Behind a machine's outer side panel lies a dark sheet that closes the bed and carries that panel, about 7 kg. This one serves the front right. Depth runs inward from the outer skin, y from the machine's front, heights from the floor.

- Top tube of the bed: upper face at 612.5 high, outer side 65 deep, M6 threads 85 deep at y = 420, 990, 1560 and 2110.
- Foot plates: underside at 146.5 high, M6 threads 32 deep at y = 385 and 1745.
- Panel: needs the sheet 15 deep, and M6 screws from behind at (y, height) = (420, 232), (420, 520), (930, 520), (1300, 232) and (2110, 232).
- A 100 mm square tube comes out at y = 560, 316.5 high.
- Neighbouring sheets end at y = 349 and begin at 2176.

200 a year, indoors.

The bed offers threads on top of its tube and under its feet, so the sheet is a channel that grips it from both sides. The upper flange, 85 mm wide, lies on the tube and takes the weight. The lower one, 30 mm wide, hooks under the foot plates and keeps the foot of the sheet from swinging out.

It is 2 mm DC01, laser cut and folded twice. From flange to flange it measures 470 mm outside, which puts the flanges' inner faces on the tube and the foot plates. The length of 1823 mm leaves 2 mm at each end.

All holes for M6 are 7 mm, to allow for a welded bed. The square tube passes a window of 106 x 106 mm, 3 mm clear all round, so the sheet slides over it from outside.

The model, in FreeCAD:

```python
"""Right front inset. x = 0 is the outer skin, and depth runs toward -x."""

import FreeCAD as App
import Part
from FreeCAD import Vector

UP = Vector(0, 0, 1)
DOWN = Vector(0, 0, -1)
REAR = Vector(0, 1, 0)
RIGHT = Vector(1, 0, 0)


def span(size, middle=0):
    return middle - size / 2, middle + size / 2


WIDTH = 2260
HALF = WIDTH / 2
SKIN = 2
INSET = 15  # the black sheets lie this far behind the white and blue ones
FRONT_SPAN = (351, 2174)
FLANGE_X = 1030
FOLD_R = 3
BAND_SCREW_X, BAND_SCREW_Y = 1045, (420, 990, 1560, 2110)
BOSSES = [(420, 232), (420, 520), (930, 520), (1300, 232), (2110, 232)]
FOOT_Y = (340, 1700)
RAIL_Z = 632
SEAT_T = 19.5
TUBE_TOP = RAIL_Z - SEAT_T
TOP_TUBE = (200, 150)
LOW_TUBE = (150, 100)
POST = 100
POST_H = 196
LOW_TOP = TUBE_TOP - TOP_TUBE[1] - POST_H
LOW_Z = LOW_TOP - LOW_TUBE[1]
FOOT_T = 20
SKIRT_SCREW = (1098, 45)
INSET_Z = LOW_Z - FOOT_T - SKIN
BAND_Z = TUBE_TOP + SKIN
CONSOLE_Y = 560
STUB_Z = LOW_TOP + POST / 2


def outline(points):
    """A face through (x, y, z), its square corners rounded where a point has a fourth number."""
    corners = [Vector(*p[:3]) for p in points]
    arcs, ends = [], []
    for i, p in enumerate(points):
        corner = corners[i]
        if len(p) == 3:
            arcs.append(None)
            ends.append((corner, corner))
            continue
        r = p[3]
        before = (corners[i - 1] - corner).normalize()
        after = (corners[(i + 1) % len(corners)] - corner).normalize()
        centre = corner + (before + after) * r
        middle = centre - (before + after).normalize() * r
        start, end = corner + before * r, corner + after * r
        arcs.append(Part.Arc(start, middle, end).toShape())
        ends.append((start, end))
    edges = []
    for i, arc in enumerate(arcs):
        edges.append(Part.LineSegment(ends[i - 1][1], ends[i][0]).toShape())
        if arc:
            edges.append(arc)
    return Part.Face(Part.Wire(edges))


def holes(d, depth, way, places):
    """Cutters that start on the face which looks toward way, and go into it."""
    return [Part.makeCylinder(d / 2, depth, p, way * -1) for p in places]


def stub_window():
    (y0, y1), (z0, z1) = span(POST + 6, CONSOLE_Y), span(POST + 6, STUB_Z)
    x = -INSET - SKIN
    frame = outline([(x, y0, z0, 12), (x, y1, z0, 12), (x, y1, z1, 12), (x, y0, z1, 12)])
    return frame.extrude(RIGHT * (INSET + SKIN))


start, end = FRONT_SPAN
section = outline([
    (-INSET - 30, start, INSET_Z),
    (-INSET, start, INSET_Z, FOLD_R + SKIN),
    (-INSET, start, BAND_Z, FOLD_R + SKIN),
    (FLANGE_X - HALF, start, BAND_Z),
    (FLANGE_X - HALF, start, BAND_Z - SKIN),
    (-INSET - SKIN, start, BAND_Z - SKIN, FOLD_R),
    (-INSET - SKIN, start, INSET_Z + SKIN, FOLD_R),
    (-INSET - 30, start, INSET_Z + SKIN),
])
sheet = section.extrude(REAR * (end - start))

cutters = holes(7, SKIN, UP, [Vector(BAND_SCREW_X - HALF, y, BAND_Z) for y in BAND_SCREW_Y])
cutters += holes(7, SKIN, DOWN, [Vector(SKIRT_SCREW[0] - HALF, y + SKIRT_SCREW[1], INSET_Z) for y in FOOT_Y])
cutters += holes(7, SKIN, RIGHT, [Vector(-INSET, y, z) for y, z in BOSSES])
cutters.append(stub_window())

result = sheet.cut(cutters)
Part.show(result)
```
